- Job: the lower half of a server power supply's case; it carries everything else. 60,000 a year.
- Datum: outer lower corner; x along, y across, z up. End walls at x = 0 and 220, width 100.
- Server wall: M3 screws into x = 0 at y 4, 20, 96, z 20.5.
- Fan 40 x 40 x 28 inside that wall, centre y 71.5, z 20.5; screws on a 32 square. It blows out; no 12 mm finger may enter.
- Snap-in inlet: opening 20 wide, 27.5 high, centre y 37, z 20.5.
- Cover: underside z 39.74; M3 screws at (5, 19.5), (5, 95), (215.5, 6.5), (215.5, 88.5). Its sides, 0.76 thick, are flush with the case's; below z 11 they step in by 0.86, and they must not spread. Its top is cut away over the fan, from x 0 to 29.06 and y 51.2 to 91.8.
- Six circuit-board posts, 5.4 diameter: (38, 9), (38, 91), (204, 9), (204, 91), (152, 32.5), (148.5, 91).
- Far wall: air intake, 2.9 l/s; cable bushing, neck 21, flanges 24, key 2 wide below, lowered in at y 72, z 27.5; bracket foot on y 26 to 43, up to z 11.
- Whole supply: 1.5 kg.

At this volume a progressive die pays, so the base is one piece of pre-galvanised steel, 0.76 thick, with one bend radius and reliefs at the corners.

The end walls stand full height and turn in at the top as 10 mm flanges for the cover screws. The sides are lips only 8.4 high, which keeps the board within reach and gives the cover's sides something to stand behind.

An M3 thread in bare sheet has one and a half pitches. Collars drawn 0.9 further give 1.66 mm, over three.

The fan reaches from z 0.5 to 40.5, so the floor has a window under it, 0.3 clear on each side. Its grille has six openings round an 18 mm hub, at most 10.3 wide radially, which stops a finger.

The far wall has 70 square holes of 4.9, with a solid patch left for the bracket, all but 0.35 at one edge. The bushing's notch is 21.5 wide and open at the top, with a slot for the key.

CAD program (FreeCAD, mm):

```python
"""Base."""

import FreeCAD as App
import Part
from FreeCAD import Vector

L, W, H = 220, 100, 40.5
T = 0.76
R = T  # inside bend radius
RO = R + T
CORNER = 2.2  # relief where two bends meet
SLIT = 0.8
PLAY = 0.1  # where springy sheet or a barb takes up the rest
FIT = 0.25  # where stiff edges meet across a bend
WALL_Y, WALL_H = T + PLAY, H - T
LIP = 8.4
FLANGE = 10
COLLAR_H = 0.9
COVER_SCREWS = [(5, 19.5), (5, 95), (215.5, 6.5), (215.5, 88.5)]
MOUNT_Y, MOUNT_Z = (4, 20, 96), 20.5  # M3 threads for the server chassis
FAN, FAN_DEEP, FAN_HOLES, FAN_Y = 40, 28, 32, 71.5
FAN_Z = H - FAN / 2
FAN_SCREWS = [(FAN_Y + a * FAN_HOLES / 2, FAN_Z + b * FAN_HOLES / 2) for a in (-1, 1) for b in (-1, 1)]
FAN_HEAD = 4.8
FAN_HOLE = 4.1
NOTCH_X, NOTCH_W = T + FAN_DEEP + 0.3, FAN + 0.6
NOTCH_Y = FAN_Y - NOTCH_W / 2, FAN_Y + NOTCH_W / 2
GRILLE_D, GRILLE_H, GRILLE_HUB, SPOKE, SPOKES, GRILLE_R = 38.5, 34.5, 18, 3, 6, 1
INLET_Y = 37
INLET_Z = 20.5
INLET_CUT = (20, 27.5)
TAIL_Y = 34.5
TAIL_W = 17
TAIL_H = 11  # the leg that is spot-welded to the wall
EXIT_Y = 72
BUSH_NECK = 21
BUSH_D = 24
BUSH_KEY = 2
EXIT_Z, EXIT_W = WALL_H - FIT - BUSH_D / 2, BUSH_NECK + 2 * FIT
REAR_FLANGES = [(CORNER, EXIT_Y - BUSH_D / 2 - 1), (EXIT_Y + BUSH_D / 2 + 1, W - CORNER)]
VENT, VENT_PITCH, VENT_R = 4.9, 5.8, 0.5  # 42% of the face is open
VENTS = [(y, z) for y in (W / 2 + (i + 0.5) * VENT_PITCH for i in range(-8, 8)) for z in (WALL_H / 2 + (j + 0.5) * VENT_PITCH for j in range(-3, 3))
         if (abs(y - TAIL_Y) > TAIL_W / 2 or z > TAIL_H + VENT) and (abs(y - EXIT_Y) > EXIT_W / 2 + VENT or z < EXIT_Z - EXIT_W / 2 - VENT)]
POSTS = [(x, y) for x in (38, 204) for y in (9, 91)] + [(152, 32.5), (148.5, 91)]  # corners, and each side of the main transformer
POST_D = 5.4

X, Y, Z = Vector(1, 0, 0), Vector(0, 1, 0), Vector(0, 0, 1)


def block(xs, ys, zs):
    """A box between two values on each axis."""
    low = (min(xs), min(ys), min(zs))
    size = [max(v) - min(v) for v in (xs, ys, zs)]
    return Part.makeBox(*size, Vector(*low))


def rounded(shape, axis, radius, wanted=lambda edge: True):
    """Fillet the wanted edges that run along an axis."""
    edges = [e for e in shape.Edges if abs(e.tangentAt(e.FirstParameter).dot(axis)) > 0.99 and wanted(e)]
    return shape.makeFillet(radius, edges)


def grille():
    openings = (
        Part.makeCylinder(GRILLE_D / 2, T, Vector(0, 0, 0), X)
        .common(block((0, T), (-GRILLE_D, GRILLE_D), (-GRILLE_H / 2, GRILLE_H / 2)))
        .cut(Part.makeCylinder(GRILLE_HUB / 2, T, Vector(0, 0, 0), X))
    )
    for i in range(SPOKES // 2):
        spoke = block((0, T), (-GRILLE_D / 2 - 1, GRILLE_D / 2 + 1), (-SPOKE / 2, SPOKE / 2))
        openings = openings.cut(spoke.rotated(Vector(0, 0, 0), X, 90 + i * 360 / SPOKES))

    def is_corner(edge):
        y, z = edge.CenterOfMass.y, edge.CenterOfMass.z
        return abs(abs(z) - GRILLE_H / 2) > 0.01 or abs(y) < SPOKE

    return Part.makeCompound([rounded(opening, X, GRILLE_R, is_corner) for opening in openings.Solids])


# floor, end walls and top flanges
base = (
    rounded(block((0, L), (WALL_Y, W - WALL_Y), (0, WALL_H)), Y, RO)
    .cut(rounded(block((T, L - T), (WALL_Y, W - WALL_Y), (T, WALL_H - T)), Y, R))
    .cut(block((FLANGE, L - FLANGE), (0, W), (WALL_H / 2, H)))
)
for ys in ((0, CORNER), (W - CORNER, W)):
    for zs in ((0, CORNER), (WALL_H - CORNER, H)):
        base = base.cut(block((0, L), ys, zs))


# side lips
def is_low(edge):
    return edge.CenterOfMass.z < LIP / 2


lips = (
    rounded(block((CORNER, L - CORNER), (0, W), (0, LIP)), X, RO, is_low)
    .cut(rounded(block((CORNER, L - CORNER), (T, W - T), (T, LIP)), X, R, is_low))
)
base = base.fuse(lips)
for ys in ((0, T), (W - T, W)):
    base = base.fuse(block((0, L), ys, (CORNER, LIP)))
base = base.removeSplitter()

# the wall runs straight up before the fan, which stands in a window of the floor
base = (
    base.cut(block((0, FLANGE), NOTCH_Y, (WALL_H - CORNER, H)))
    .cut(block((0, NOTCH_X), NOTCH_Y, (0, RO)))
    .fuse(block((0, T), (NOTCH_Y[0] + SLIT, NOTCH_Y[1] - SLIT), (FAN_Z, H)))
    .removeSplitter()
)

# fan wall
inlet = rounded(
    block(
        (0, T),
        (INLET_Y - INLET_CUT[0] / 2, INLET_Y + INLET_CUT[0] / 2),
        (INLET_Z - INLET_CUT[1] / 2, INLET_Z + INLET_CUT[1] / 2),
    ),
    X, 1,
)
base = base.cut(grille().translated(Vector(0, FAN_Y, FAN_Z))).cut(inlet)
for y, z in FAN_SCREWS:
    head = Part.makeCone(FAN_HEAD / 2, FAN_HOLE / 2, (FAN_HEAD - FAN_HOLE) / 2, Vector(0, y, z), X)
    base = base.cut(Part.makeCylinder(FAN_HOLE / 2, T, Vector(0, y, z), X)).cut(head)

# harness wall
vents = [
    rounded(block((L - T, L), (y - VENT / 2, y + VENT / 2), (z - VENT / 2, z + VENT / 2)), X, VENT_R)
    for y, z in VENTS
]
key_w = BUSH_KEY + 2 * FIT
base = (
    base.cut(Part.makeCompound(vents))
    .cut(Part.makeCylinder(EXIT_W / 2, T, Vector(L - T, EXIT_Y, EXIT_Z), X))
    .cut(block((L - T, L), (EXIT_Y - EXIT_W / 2, EXIT_Y + EXIT_W / 2), (EXIT_Z, H)))
    .cut(block((L - T, L), (EXIT_Y - key_w / 2, EXIT_Y + key_w / 2), (EXIT_Z - BUSH_D / 2 - FIT, H)))
    .cut(block((L - FLANGE, L), (REAR_FLANGES[0][1], REAR_FLANGES[1][0]), (WALL_H - CORNER, H)))
)

# tapped collars, and holes for the clinched posts
threads = [(Vector(0, y, MOUNT_Z), X) for y in MOUNT_Y] + [(Vector(x, y, WALL_H), -Z) for x, y in COVER_SCREWS]
for start, direction in threads:
    base = base.fuse(Part.makeCylinder((3 + T) / 2, T + COLLAR_H, start, direction))
base = base.removeSplitter()
for start, direction in threads:
    base = base.cut(Part.makeCylinder(3 / 2, T + COLLAR_H, start, direction))
for x, y in POSTS:
    base = base.cut(Part.makeCylinder(POST_D / 2, T, Vector(x, y, 0)))

result = base.removeSplitter()
Part.show(result)
```
